Wanted: the moving half of a drone arm's folding joint. It carries the outer arm with its motor, swings 75° down for transport, and is locked open by a screwed collar.

Datum: the pivot, with x outward, and the arm's axis 30 mm above it.

1. The pivot is an 8 mm shoulder screw across the arm, in a fork with a 17.4 mm slot. A 1.6 mm friction washer lies on either side. The slot's upright back, at x = −9, is the stop at 75°.
2. The fixed half fills the space above the axis as far as x = 32, where its end face takes the thrust. Below the axis it ends at x = 10.
3. The collar needs a conical seat from 48 mm diameter at x = 18 to 46.6 mm at x = 32. Its M46 × 1.5 thread runs from x = 48 to 78.
4. The outer tube, 40 mm outside, starts at x = 35 and stays in for good.
5. Leads in a 13 mm conduit pass through, its middle 9.5 mm below the arm's axis.
6. The rotor lifts 190 N at x = 528.

Quantity: 1,200 a year.

Thrust turns this half upward about the pivot with 100 N m. Its ring butts against the fixed half at x = 32, and its lug holds the pivot below.

It is machined from an extruded 6061 ring with a rib, since turning all this from solid bar would waste most of it. Below the axis a half shell reaches back to x = 10.3, which leaves 0.3 mm to the fixed half, and carries the lower half of the cone.

The lug is 14 mm wide, so 0.2 mm of play remains beside the washers. Its end is rounded to 8 mm about the pivot. The underside is cut at an angle, so that it lies flat on the slot's back at 75° and the stop bears on a face, not an edge.

The tube is bonded over 43 mm, with a 4 mm pin pressed in across it at x = 41. Between shell and thread the neck is 44 mm, and its wall 1.85 mm. There 93 N m over 2,480 mm³ make 38 MPa, even without the tube's help.

The part in OpenSCAD (millimetres):

```openscad
// Hinge leaf. The origin lies on the arm's axis, 30 mm above the pivot; x points outward and z up.

$fn = 96;
eps = 0.01;

GLUE_PLAY = 0.3;
LEAD_IN = 0.5;
DOWEL_SEAT = 3.98;
TUBE_D = 40;
PIVOT_DROP = 30;
PIVOT_FIT = 8.03;  // reamed for an 8 mm shoulder screw
// one extrusion serves both halves
KNUCKLE_D = 50;
KNUCKLE_BORE = 35;
FORK_W = 30;
FORK_R = 9;
RIB_DROP = 12;
FOLDED = 75;  // the lug's heel meets the back of the fork, and the outer arm's end hangs 25 above the ground
SLEEVE_D = 48;
SHELL_FROM = 10;
SHELL_GAP = 0.3;
// the collar's seat on both half shells
CONE_FROM = 18;
CONE_TO = 32;
CONE_D = 46.6;
LUG_W = 14;
LUG_R = 8;
NECK_D = 44;
THREAD_FROM = 46;
LEAF_TO = 78;
COLLAR_THREAD = 46;
OUTER_FROM = 35;
TUBE_PIN_X = 41;

SOCKET_R = (TUBE_D + GLUE_PLAY) / 2;

// The height of the lug's underside, which lies on the back of the fork when the arm is folded.
function heel(x) = -PIVOT_DROP - FORK_R / sin(FOLDED) - x / tan(FOLDED);

RIB_Z = -PIVOT_DROP - RIB_DROP;
HEEL_X = (heel(0) - RIB_Z) * tan(FOLDED);
LEAF_FROM = SHELL_FROM + SHELL_GAP;
LEAF_BAND = CONE_FROM - 1;

// Profiles as [x, radius]
LEAF_OUTSIDE = [
    [LEAF_TO, 0],
    [LEAF_TO, COLLAR_THREAD / 2 - 1],
    [LEAF_TO - 1, COLLAR_THREAD / 2],
    [THREAD_FROM + 1, COLLAR_THREAD / 2],
    [THREAD_FROM, NECK_D / 2],
    [OUTER_FROM + 2, NECK_D / 2],
    [OUTER_FROM + 1, COLLAR_THREAD / 2],
    [CONE_TO + 1, COLLAR_THREAD / 2],
    [CONE_TO, CONE_D / 2],
    [CONE_FROM, SLEEVE_D / 2],
    [LEAF_BAND - eps, SLEEVE_D / 2],
    [LEAF_BAND - eps, 0]
];
LEAF_SOCKET = [
    [LEAF_TO + eps, 0],
    [LEAF_TO + eps, SOCKET_R + LEAD_IN],
    [LEAF_TO, SOCKET_R + LEAD_IN],
    [LEAF_TO - LEAD_IN, SOCKET_R],
    [OUTER_FROM, SOCKET_R],
    [OUTER_FROM, KNUCKLE_BORE / 2],
    [LEAF_FROM - eps, KNUCKLE_BORE / 2],
    [LEAF_FROM - eps, 0]
];

// Turns a profile about the x axis.
module revolve_x(points) {
    rotate([0, 90, 0])
        rotate_extrude()
            polygon([for (p = points) [p[1], p[0]]]);
}

// A hole that runs along y.
module across(d, x, z = 0) {
    translate([x, 0, z])
        rotate([90, 0, 0])
            cylinder(d = d, h = KNUCKLE_D + 2, center = true);
}

// The outside of the extrusion of both hinge halves: a ring with a rib under it.
module knuckle_section() {
    circle(d = KNUCKLE_D);
    translate([-FORK_W / 2, RIB_Z])
        square([FORK_W, -RIB_Z]);
}

module shell() {
    difference() {
        union() {
            revolve_x(LEAF_OUTSIDE);
            translate([LEAF_FROM, 0, 0])
                rotate([90, 0, 90])
                    linear_extrude(LEAF_BAND - LEAF_FROM)
                        knuckle_section();
        }
        revolve_x(LEAF_SOCKET);
        // leaves the lower half shell
        translate([0, -KNUCKLE_D / 2 - 1, -SHELL_GAP])
            cube([CONE_TO, KNUCKLE_D + 2, KNUCKLE_D]);
    }
}

module lug() {
    rotate([90, 0, 0])
        linear_extrude(LUG_W, center = true)
            hull() {
                translate([0, -PIVOT_DROP])
                    circle(LUG_R);
                translate([0, heel(0) + LUG_R / sin(FOLDED)])
                    circle(LUG_R);
                polygon([
                    [HEEL_X, RIB_Z],
                    [LEAF_FROM + eps, RIB_Z],
                    [LEAF_FROM + eps, LUG_R - PIVOT_DROP]
                ]);
            }
}

difference() {
    union() {
        shell();
        lug();
    }
    across(PIVOT_FIT, 0, -PIVOT_DROP);
    across(DOWEL_SEAT, TUBE_PIN_X);
}
```
